This circuit board is the whole frame of a 190 g indoor teaching robot, 10,000 a year, which children may lift by any tip (2 N). Measured in mm from mid-axle, x to the left and y rearwards, it takes M2 screws at (±28.8, ±9.35) and (±7.3, −72.7); M2.5 screws at (±15.3, −10.5), (±12.9, −73.8) and (±8.4, −79.8); 40 columns of 0.5 x 0.3 connector legs at 1.27, from x +24.8 on alternately at y −18.7 and −22.7 or −16.7 and −20.7; motor sockets at (±12.5, 14), pins 1.5 apart; buzzer pins at (±3.8, 14); line sensors at (±13.9, −59.9), pins 2.54 x 5.5, clips 3.8 apart, peg at (+2.45, +4.65); and four-pad ports at 2.54, lengthwise on (−35.1, −15.6) and crosswise on (0, −83). A 51.6 wide card covers y −35 to −69, six lights a side must show beside it down to y −72, and 48 mm tyres start at x ±43.1.

The frame has to carry tracks and parts anyway, so I make it from 1.6 mm FR4, drilled and routed to shape.

The rear deck is 80 mm wide, which leaves 3.1 mm to each tyre. The card hides the middle, so the lights go onto two arms about 9 mm wide that run forwards outside its edges. A slot parts each arm from the nose.

A free arm would be 57 mm long and sag about 2 mm under 2 N (FL³/3EI, E = 20 GPa). That is hard on soldered lights. A 7.4 mm round bridge at y −54 ties it to the nose. The free end is then 32 mm and sags about 0.6 mm, as the arm still bends a little behind the bridge.

Holes are 2.2 mm for M2 and 2.7 mm for M2.5. The connector's legs measure 0.58 mm across their corners and get 0.8 mm. The sensors' clips get 2.5 mm. There is also one 4.2 mm hole in the nose.

CAD program (CadQuery, mm):

```python
"""Chassis board."""

import math
import cadquery as cq

BOARD_T = 1.6
DECK_W, DECK_REAR, DECK_CORNER = 80, 15, 3  # rear edge
TAIL_W, TAIL_REAR = 36, 22
ARM_OUTER = [(DECK_W / 2, -22), (37.9, -51), (29.7, -83.3)]
ARM_TIP = (24.2, -86.2)
ARM_INNER = [(21.5, -80.4), (28.2, -58.5), (29.8, -38)]
SLOT_END, SLOT_CORNER = -29, 2.5
NOSE_NECK = [(21.7, -35), (21.9, -38), (22.6, -41)]
NOSE_CHEEK = [(23.4, -49), (22.5, -56.7)]
NOSE_SIDE = [(19.7, -65.7), (14.6, -76.9)]
NOSE_TIP = -86
BRIDGE_D, BRIDGE_AT, ROUTER_R = 7.4, (26.5, -54.1), 0.6
PEEP_D, PEEP_AT = 4.2, (8.6, -66.9)
M2_HOLE, M25_HOLE, LEAD_HOLE, LEG_HOLE = 2.2, 2.7, 1, 0.8
HEADER_PITCH = 2.54
BUS_AT = (-35.1, -15.6)  # four pads of the two-wire bus
NOSE_PORT_Y = -83  # four pads for a sensor soldered straight to the nose
LINE_SENSOR_AT, LINE_SENSOR_ROWS = (13.9, -59.9), 5.5  # TCRT5000
LINE_SENSOR_PEG = (2.45, 4.65)
CLIP_HOLE, CLIP_GAP = 2.5, 3.8  # Vishay's holes for the TCRT5000's two snap-in legs
BUZZER_Y, BUZZER_PITCH = 14, 7.6
ZH_AT, ZH_PITCH = (12.5, 14), 1.5
ZH_HOLE = 0.7
BRACKET_X = 28.8
EAR_GAP = 18.7
CASTER_Y, CASTER_GAP = -72.7, 14.6
SOCKET_Y = -21.2
CONTACTS = 40
CONTACT_PITCH = 1.27
UPPER_LEGS = (2.5, 4.5)
LOWER_LEGS = (-1.5, 0.5)  # the front row leaves through the housing's floor and takes the card's push
TRAY_Y = -10.5
BAY = 15.3
SONAR_SCREWS = [(-12.9, -73.8), (-8.4, -79.8), (8.4, -79.8), (12.9, -73.8)]


def row(count, pitch):
    return [(k - (count - 1) / 2) * pitch for k in range(count)]


SIDES = (1, -1)  # left, right
BRACKET_SCREWS = [(s * BRACKET_X, y) for s in SIDES for y in row(2, EAR_GAP)]
PILLARS = [(x, TRAY_Y) for x in row(2, 2 * BAY)]  # right: plus, left: ground
CASTER_SCREWS = [(x, CASTER_Y) for x in row(2, CASTER_GAP)]
CONTACT_X = row(CONTACTS, CONTACT_PITCH)[::-1]
SOCKET_LEGS = [(x, SOCKET_Y + rows[k % 2]) for rows in (UPPER_LEGS, LOWER_LEGS) for k, x in enumerate(CONTACT_X)]
BUS_PADS = [(BUS_AT[0], BUS_AT[1] - y) for y in row(4, HEADER_PITCH)]
NOSE_PADS = [(x, NOSE_PORT_Y) for x in row(4, HEADER_PITCH)]
MOTOR_SOCKETS = [(s * ZH_AT[0], ZH_AT[1]) for s in SIDES]
MOTOR_PADS = [(x + u, y) for x, y in MOTOR_SOCKETS for u in row(2, ZH_PITCH)]
BUZZER_PADS = [(x, BUZZER_Y) for x in row(2, BUZZER_PITCH)]
LINE_SENSORS = [(s * LINE_SENSOR_AT[0], LINE_SENSOR_AT[1]) for s in SIDES]
LINE_SENSOR_PINS = [(x, y) for y in row(2, LINE_SENSOR_ROWS) for x in row(2, HEADER_PITCH)]


def upright_edges(x0, y0, x1, y1):
    return cq.selectors.BoxSelector((x0, y0, 0), (x1, y1, BOARD_T))


def chassis_blank():
    slope = TAIL_REAR - DECK_REAR
    # the nose's front arc runs square to the centre line
    nose_x, nose_h = NOSE_SIDE[-1][0], NOSE_SIDE[-1][1] - NOSE_TIP
    nose_r = (nose_x**2 + nose_h**2) / (2 * nose_h)
    half_angle = math.atan2(nose_h, nose_x)
    nose_mid = (nose_r * math.sin(half_angle), NOSE_TIP + nose_r * (1 - math.cos(half_angle)))

    half = (
        cq.Workplane("XY")
        .moveTo(0, TAIL_REAR)
        .lineTo(TAIL_W / 2 - slope, TAIL_REAR)
        .lineTo(TAIL_W / 2, DECK_REAR)
        .lineTo(DECK_W / 2, DECK_REAR)
        .lineTo(*ARM_OUTER[0])
        .threePointArc(*ARM_OUTER[1:])
        .threePointArc(ARM_TIP, ARM_INNER[0])
        .threePointArc(*ARM_INNER[1:])
        .lineTo(ARM_INNER[-1][0], SLOT_END)
        .lineTo(NOSE_NECK[0][0], SLOT_END)
        .lineTo(*NOSE_NECK[0])
        .threePointArc(*NOSE_NECK[1:])
        .threePointArc(*NOSE_CHEEK)
        .threePointArc(*NOSE_SIDE)
        .threePointArc(nose_mid, (0, NOSE_TIP))
        .close()
        .extrude(BOARD_T)
        .edges("|Z")
        .edges(upright_edges(1, DECK_REAR - 1, DECK_W / 2 + 1, TAIL_REAR + 1))
        .fillet(DECK_CORNER)
        .edges("|Z")
        .edges(upright_edges(NOSE_NECK[0][0] - 1, SLOT_END - 1, ARM_INNER[-1][0] + 1, SLOT_END + 1))
        .fillet(SLOT_CORNER)
    )
    # ties the arm to the nose
    bridge = cq.Workplane("XY").center(*BRIDGE_AT).circle(BRIDGE_D / 2).extrude(BOARD_T)
    x, y = BRIDGE_AT
    r = BRIDGE_D / 2
    half = half.union(bridge).edges("|Z").edges(upright_edges(x - r, y - r, x + r, y + r)).fillet(ROUTER_R)
    return half.mirror("YZ", union=True)


result = (
    chassis_blank()
    .faces(">Z")
    .workplane(origin=(0, 0, 0))
    .pushPoints(BRACKET_SCREWS + CASTER_SCREWS)
    .hole(M2_HOLE)
    .pushPoints(PILLARS + SONAR_SCREWS)
    .hole(M25_HOLE)
    .pushPoints([PEEP_AT])
    .hole(PEEP_D)
    .pushPoints(SOCKET_LEGS)
    .hole(LEG_HOLE)
    .pushPoints(MOTOR_PADS)
    .hole(ZH_HOLE)
    .pushPoints(BUS_PADS + NOSE_PADS + BUZZER_PADS)
    .hole(LEAD_HOLE)
    .pushPoints([(x + u, y + v) for x, y in LINE_SENSORS for u, v in [*LINE_SENSOR_PINS, LINE_SENSOR_PEG]])
    .hole(LEAD_HOLE)
    .pushPoints([(x + u, y) for x, y in LINE_SENSORS for u in row(2, CLIP_GAP)])
    .hole(CLIP_HOLE)
)
```
